On a walking robot, the front upper cross beam must stand 18 mm higher than the others so that two arms can rise under it. This piece fills the gap between that beam and the spine below. Datum: centre of the underside, x across the robot, y to the rear.
- Below: a box tube 70 wide, its wall 4 thick. Above: a channel 56 wide, its web 5 thick and 18 above the datum.
- Two M6 screws pass through at x ±22.
- Two 8 mm hardened dowels, fast in the spine, pass through at (25, 15) and (−25, −15) and carry a yaw of 160 N m.
- The back of an upright front panel lies at y = −27 and is held by two M4 screws at x ±33, 9 above the datum.
- It must come off the dowels by hand.
- One a year.

This is a spacer that also holds the panel's top edge, so a plain block does it: 90 × 54 × 18 in 6061-T6, milled. The 54 puts its front face exactly at the panel.

The dowels stand 58.3 mm apart on their diagonal, so the yaw loads each with 160 / 0.0583 = 2.7 kN. That force enters in the beam and leaves in the spine, 22.5 mm lower, and the block keeps the dowel from tilting: 2,700 × 0.0225 = 61 N m presses the ends of its 18 mm hole with 6 × 61,000 / (8 × 18²) = 141 MPa, which 6061-T6 bears. Their holes are 8.03, since the dowels are pressed into the spine only.

The panel's threads are M4, 10 deep, drilled in a jig from the front. The one at x = −33 passes beside a dowel hole with 2.3 mm of metal between. The 90 mm width leaves 10 mm outside each thread.

CAD program (build123d, mm):

```python
"""Riser."""

import math
from build123d import *

DOWEL_SLIP = 0.03  # on the riser's dowel holes, so that it is lifted off by hand
PITCH = {2: 0.4, 3: 0.5, 4: 0.7, 5: 0.8, 6: 1.0, 8: 1.25}
CLEAR = {2: 2.4, 3: 3.4, 4: 4.5, 5: 5.5, 6: 6.6, 8: 9}
DRILL_POINT = 140
RISE = 18
POST_X = 22
BEAM_DOWEL, BEAM_DOWEL_AT = 8, (25, 15)  # two, fast in the spine, whose wall they press with 86 MPa at a yaw of 160 N m
RISER = (90, 54)
PANEL_SCREW_X = 33
LOW = (Align.CENTER, Align.CENTER, Align.MIN)
Y = Vector(0, 1, 0)
Z = Vector(0, 0, 1)


def drill(spots, way, d, depth):
    with Locations(*[Plane(p, z_dir=way) for p in spots]):
        Cylinder(d / 2, depth, align=LOW, mode=Mode.SUBTRACT)


def blind(spots, way, d, depth):
    """A drilled hole that ends in the drill's point."""
    drill(spots, way, d, depth)
    with Locations(*[Plane(Vector(p) + way * depth, z_dir=way) for p in spots]):
        Cone(d / 2, 0, d / 2 / math.tan(math.radians(DRILL_POINT / 2)), align=LOW, mode=Mode.SUBTRACT)


def tap(spots, way, d, depth):
    """A blind thread, drilled three pitches deeper."""
    blind(spots, way, d - PITCH[d], depth + 3 * PITCH[d])
    drill(spots, way, d, depth)


def beam_dowels(y=0, turned=False):
    """On a diagonal, which is the other one in a piece that is fitted upside down."""
    return [(s * BEAM_DOWEL_AT[0], y + (-s if turned else s) * BEAM_DOWEL_AT[1], 0) for s in (-1, 1)]


with BuildPart() as riser:
    Box(*RISER, RISE, align=LOW)
    drill([(s * POST_X, 0, 0) for s in (-1, 1)], Z, CLEAR[6], RISE)
    drill(beam_dowels(), Z, BEAM_DOWEL + DOWEL_SLIP, RISE)
    tap([(s * PANEL_SCREW_X, -RISER[1] / 2, RISE / 2) for s in (-1, 1)], Y, 4, 10)

result = riser.part
```
